This is the outboard half of the right side beam of a tracked undercarriage. It joins its inboard half along the top, at the track's middle plane. Datum: x from the middle of the roller row, rear positive; y outboard from that plane; z from the ground.

- Eight fixed roller shafts: z 109, x ±110, ±330, ±550, ±770. They end at y 65.5, take M12 screws from outside, and have shims of 0.8 to 3 mm.
- Top roller, 134 across and 110 wide, at x 5, z 303.
- The front idler, radius 130, and the track's horns, 73 across, sweep through the top from the front back to x −850.
- Grease valve at x −637, z 215, worked from outside. A lid, to be added later, takes two M6 screws 85 apart, centred on x −638, z 219.
- End plate at x 860; front end near x −1,120.
- Stay between z 75 and 310.
- Load: 6 kN at any roller, with supports at x −735 and 762.
- Wet grit. 50 a year.

One fold makes the part: a web outside and half of the top. It is laser cut from 8 mm S355MC and bent to an inside radius of 10. Only the screw holes are cut flat. The slot, the window and the 70 mm hole come within 14, 0.5 and 8 mm of the bend and would pull out of shape over a die some 64 mm wide, so they are cut after the fold. The web's inner face lies at y 67, which leaves 1.5 mm for a shim at each shaft.

The web runs from z 93 to 280. With 6 kN midway between the supports it sees 2.25 kN·m / 46.6 cm³ = 48 MPa, even without the top.

The top is cut away twice. At the front, half a slot 86 wide clears the horns by 6.5 mm a side and ends at x −840. At x 5, half a window of 134 × 113 lets the top roller sink in, 1.5 mm clear of its end. The shaft holes are 13.5. A 70 mm hole gives a socket room round the valve, and the lid's threads are tapped straight into the web. The lower front corner is clipped.

The model, in CadQuery:

```python
"""Right outer beam."""

import cadquery as cq

ROLLERS, ROLLER_PITCH, ROLLER_R = 8, 220, 67
CARRIER_X = 5
TRACK_T = 42
BEAM_W, BEAM_T, BEAM_R = 150, 8, 10  # of S355MC, the cold-forming grade, which bears a bend radius of one thickness
BEAM_FRONT, BEAM_REAR, BEAM_LOW, BEAM_TOP = -1118, 860, 93, 280
NOSE_CLIP = (50, 57)
IDLER_SLOT_W, IDLER_SLOT_END, IDLER_SLOT_R = 86, -840, 20  # the horns, 73 across, pass through it when the idler recoils
WINDOW, WINDOW_R = (134, 113), 7
GREASE_X, GREASE_Z, GREASE_D, GREASE_SCREWS, LID_SCREW = -638, 219, 70, 85, 6
ROLLER_Z = TRACK_T + ROLLER_R
ROLLER_X = [(k - (ROLLERS - 1) / 2) * ROLLER_PITCH for k in range(ROLLERS)]
CLEARANCE = {4: 4.5, 8: 9, 10: 11, 12: 13.5}


def top_opening(x, length, width, radius):
    return (
        cq.Workplane("XY", origin=(x, 0, BEAM_TOP - BEAM_T))
        .box(length, width, BEAM_T, centered=(True, True, False))
        .edges("|Z")
        .fillet(radius)
    )


def beam_angle(web):
    """Half a side beam, with its web on this side of y."""
    outside = BEAM_W / 2
    inside = outside - BEAM_T
    bend_y = inside - BEAM_R
    bend_z = BEAM_TOP - BEAM_T - BEAM_R
    # the brake can't fold so deep a channel: two angles, welded along the top and ground flush
    angle = (
        cq.Workplane("YZ", origin=(BEAM_FRONT, 0, 0))
        .moveTo(0, BEAM_TOP)
        .lineTo(web * bend_y, BEAM_TOP)
        .tangentArcPoint((web * outside, bend_z), relative=False)
        .lineTo(web * outside, BEAM_LOW)
        .lineTo(web * inside, BEAM_LOW)
        .lineTo(web * inside, bend_z)
        .tangentArcPoint((web * bend_y, BEAM_TOP - BEAM_T), relative=False)
        .lineTo(0, BEAM_TOP - BEAM_T)
        .close()
        .extrude(BEAM_REAR - BEAM_FRONT)
    )
    nose = (
        cq.Workplane("XZ")
        .polyline([(BEAM_FRONT, BEAM_LOW), (BEAM_FRONT + NOSE_CLIP[0], BEAM_LOW), (BEAM_FRONT, BEAM_LOW + NOSE_CLIP[1])])
        .close()
        .extrude(BEAM_W, both=True)
    )
    # the roller screws
    screws = (
        cq.Workplane("XZ")
        .pushPoints([(x, ROLLER_Z) for x in ROLLER_X])
        .circle(CLEARANCE[12] / 2)
        .extrude(BEAM_W, both=True)
    )
    return (
        angle.cut(nose)
        # room for the idler and the carrier roller
        .cut(top_opening(BEAM_FRONT, 2 * (IDLER_SLOT_END - BEAM_FRONT), IDLER_SLOT_W, IDLER_SLOT_R))
        .cut(top_opening(CARRIER_X, *WINDOW, WINDOW_R))
        .cut(screws)
    )


# the way to the grease valve, and two M6 threads for a lid
grease_way = (
    cq.Workplane("XZ", origin=(GREASE_X, 0, GREASE_Z))
    .circle(GREASE_D / 2)
    .pushPoints([(-GREASE_SCREWS / 2, 0), (GREASE_SCREWS / 2, 0)])
    .circle(LID_SCREW / 2)
    .extrude(-BEAM_W)
)

result = beam_angle(1).cut(grease_way)
```
